A plastic contact block is screwed to a flat on a tool changer's body. The block is open at the back, and its wires must be kept clear of drawing oil and metal dust. This piece closes the joint. Heights count from the coupling face.

- Pocket in the flat: 48.6 mm wide, from −5.7 to −36.3 mm, 1 mm deep. Its upper corners are bevelled by 6.6 mm, and all corners are rounded to 4 mm.
- The block's rim, about 2.5 mm wide, follows the pocket's outline and comes down level with the flat.
- The block itself must seat hard on the flat, so this piece may not hold it off.
- No wire or screw passes through.
- It is laid in by hand with the flat upright, and renewed whenever the block comes off.
- 500 a year.

The moulded rim won't be perfectly flat, and the screws' force should go into the block's seat, so the seal has to be soft. Closed-cell nitrile foam gives way easily and doesn't soak up liquid.

It is 1.5 mm thick in a pocket 1 mm deep. The rim squeezes it by a third, and the block still lands on metal.

The outline is the pocket's, 0.2 mm smaller all round: 48.2 × 30.2 mm. It drops in without buckling, and the pocket keeps it from sliding. Nothing grips it, though: on the upright flat it stands on a ledge only 1 mm deep, and can tip out before the block is on. A few dabs of grease on the pocket's floor hold it while the block is offered up. The bevelled corners also show which way up it goes.

Nothing passes through, so it stays a full sheet. A frame 2.5 mm wide would be floppy to lay in by hand. One stroke of a steel-rule die cuts it from strip.

CAD program (CadQuery, mm):

```python
"""Block gasket, lying flat: y is the height from the coupling face, and z counts from the pocket's floor toward the block."""

import math
import cadquery as cq

GASKET_W, GASKET_TOP, GASKET_BOTTOM, GASKET_BEVEL, GASKET_ROUND = 48.6, -5.7, -36.3, 6.6, 4  # the gasket's pocket in the flat
GASKET_T = 1.5
GASKET_PLAY = 0.2


def tan(angle):
    return math.tan(math.radians(angle))


def gasket_corners(inset=0.0):
    """Anticlockwise, seen from the contact block."""
    x, top, bottom, bevel = GASKET_W / 2 - inset, GASKET_TOP - inset, GASKET_BOTTOM + inset, GASKET_BEVEL - inset * (1 - tan(22.5))
    half = [(x, bottom), (x, top - bevel), (x - bevel, top)]
    return half + [(-x, z) for x, z in half[::-1]]


gasket = (
    cq.Workplane("XY")
    .polyline(gasket_corners(GASKET_PLAY))
    .close()
    .extrude(GASKET_T)
    .edges("|Z")
    .fillet(GASKET_ROUND - GASKET_PLAY)
)

result = gasket
```
